This bracket carries a drone's folding rear arm on the cross frame. 40,000 a year, one design for left and right.

Datum: the middle of the flat seat on the frame. "Out" is square to the seat, "up" along the hinge, and "lock side" square to both. The frame has M6 threads 16 mm to each side and 22 mm up and down, and 6 mm drilled holes for coiled spring pins on the centre line, 22 mm up and down. A 22 mm harness passes through the middle.

The 10 mm hinge bolt stands 52 mm out, and its shank is 72.6 mm long between its head and the nut's washer. The arm's knuckle measures 60.4 mm over its bushes. A 6 mm pin for the lock's link lies 23.6 mm out and 47.2 mm to the lock side. The arm's stop screw lands 13.7 mm out and 25.6 mm to the lock side. The open arm points 35.2 degrees toward the lock side and folds 121 degrees the other way.

Loads: 466 N of lift, 703 mm along the arm, and 1,200 N of steady pull from the link. Outdoors, in chemical mist.

Two cheeks, a seat plate and a stop in one piece, 40,000 times a year, call for a die casting in A380. This alloy holds copper and corrodes in the mist, so after machining it gets a chromium(III) conversion coat all over, which is too thin to upset the fits, and then paint, except on the milled faces and in the reamed holes.

The lift gives 466 × 0.703 = 328 N m at the hinge. Cheeks 66.6 mm apart turn that into 4.9 kN each. They are 6 mm thick at the bolt, so the hole bears at 82 MPa. Only this outer zone is milled, to a 60.6 mm gap that leaves 0.1 mm a side. The hinge hole is reamed through both cheeks in one pass.

Because the arm stands askew, the lift also twists the 6.5 mm seat plate with about 195 N m. Two 6 mm pins, 44 mm apart, take this as 4.4 kN each, even without friction under the four screws.

A buttress, square to the open arm, backs the stop screw. A wall on the other side ties the cheeks and is cut back to clear the folded arm. The cheeks reach round the link's pin, which sits in reamed holes.

The part in CadQuery (millimetres):

```python
"""Rear fork."""

import math
import cadquery as cq

DRAFT = 1
LEAN = math.tan(math.radians(DRAFT))
FOLD, FORK_ANGLE = 121, 35.2
HINGE = (0, 16)
HINGE_D = 10
KNUCKLE = 58
KNUCKLE_END = 28
FORK_REACH, FORK_PLATE, FORK_HALF, FORK_GAP, FORK_SEAT, FORK_MILLED = 52, 6.5, 36.5, 60.6, 36.3, 42
FORK_BAND = 37.8  # the cheeks are thicker in line with the bolt
FORK_ROWS = (-22, 22)
FORK_SCREWS = [(v, w) for v in (-16, 16) for w in FORK_ROWS]
FORK_PIN = 6
HARNESS_HOLE = 25
STOP_AT = (-16.5, -27)
ANCHOR = (4, -39)
ANCHOR_PIN = 6
OVERFOLD = 3


def in_fork(x, y, fold=0):
    """A point of the arm's root in the fork's frame, with the arm folded by an angle."""
    turn = math.radians(fold - FORK_ANGLE)
    u, v = x - HINGE[0], y - HINGE[1]
    return (FORK_REACH + u * math.cos(turn) - v * math.sin(turn),
            u * math.sin(turn) + v * math.cos(turn))


def beyond(point, angle):
    """A large block that starts at a point and extends in a direction in the XY plane."""
    return (
        cq.Workplane("XY")
        .box(200, 200, 200, centered=(False, True, True))
        .rotate((0, 0, 0), (0, 0, 1), angle)
        .translate((point[0], point[1], 0))
    )


def fork_casting():
    anchor, stop = in_fork(*ANCHOR), in_fork(*STOP_AT)
    tip, gap = FORK_REACH + 18, KNUCKLE / 2 - 0.1

    cheek = [(0, FORK_HALF), (tip, FORK_HALF - tip * LEAN), (tip, gap + (tip - FORK_PLATE) * LEAN), (FORK_PLATE, gap)]
    fork = (
        cq.Workplane("XZ")
        .polyline([*cheek, *[(u, -w) for u, w in reversed(cheek)]])
        .close()
        .extrude(70, both=True)
        .edges(cq.selectors.BoxSelector((FORK_PLATE - 0.5, -1, -gap - 0.5), (FORK_PLATE + 0.5, 1, gap + 0.5)))
        .fillet(1.5)
    )

    band = (
        cq.Workplane("YZ", origin=(0, 1, FORK_BAND - 2))
        .rect(34, 4)
        .workplane(offset=tip)
        .center(0, -tip * LEAN)
        .rect(34 - 2 * tip * LEAN, 4)
        .loft(ruled=True)
    )

    # this wall ties the cheeks, and is cut back so that the arm could fold 3 degrees further
    folded = FOLD + OVERFOLD
    wall = (
        cq.Workplane("XY")
        .polyline([(2, 21.7), (50, 22.7), (50, 26.3), (2, 27.3)])
        .close()
        .extrude(gap + 3, both=True)
        .cut(beyond(in_fork(KNUCKLE_END, KNUCKLE / 2, folded), folded - FORK_ANGLE - 90 + DRAFT))
    )

    # the stop screw's head bears on this buttress
    root, end = [
        (u, [(low, -w), (high, -w), (high, w), (low, w)])
        for u, w, low, high in ((FORK_PLATE - 1, 3.6, stop[1] - 10, -15), (stop[0] + 4, 3.2, stop[1] - 3, stop[1] + 5))
    ]
    buttress = (
        cq.Workplane("YZ", origin=(root[0], 0, 0))
        .polyline(root[1])
        .close()
        .workplane(offset=end[0] - root[0])
        .polyline(end[1])
        .close()
        .loft(ruled=True)
        .cut(beyond(stop, -FORK_ANGLE))
    )

    plan = [(0, anchor[1] - 9), (anchor[0] + 6, anchor[1] - 8), (tip, -6), (FORK_REACH + 9, 14), (FORK_REACH - 9, 28), (0, 29)]
    envelope = (
        cq.Workplane("XY")
        .polyline(plan)
        .close()
        .extrude(FORK_BAND + 1, both=True)
        .edges("|Z")
        .edges("not <X")
        .fillet(8)
    )
    return fork.union(band).union(band.mirror("XY")).union(wall).union(buttress).intersect(envelope)


def fork_holes():
    plate = (
        cq.Workplane("YZ")
        .pushPoints(FORK_SCREWS)
        .circle(6.6 / 2)
        .extrude(FORK_PLATE + 1)
        .pushPoints([(0, w) for w in FORK_ROWS])
        .circle(FORK_PIN / 2)
        .extrude(FORK_PLATE + 1)
        .moveTo(0, 0)
        .circle(HARNESS_HOLE / 2)
        .extrude(FORK_PLATE + 1)
    )
    hinge = cq.Workplane("XY").moveTo(FORK_REACH, 0).circle(HINGE_D / 2).extrude(FORK_BAND, both=True)
    anchor = cq.Workplane("XY").moveTo(*in_fork(*ANCHOR)).circle((ANCHOR_PIN - 0.02) / 2).extrude(FORK_HALF, both=True)
    return plate, hinge, anchor


part = fork_casting()
for low, high in ((-40, -FORK_SEAT), (-FORK_GAP / 2, FORK_GAP / 2), (FORK_SEAT, 40)):
    part = part.cut(
        cq.Workplane("XY").box(80 - FORK_MILLED, 110, high - low, centered=False).translate((FORK_MILLED, -70, low))
    )
for hole in fork_holes():
    part = part.cut(hole)

result = part
```
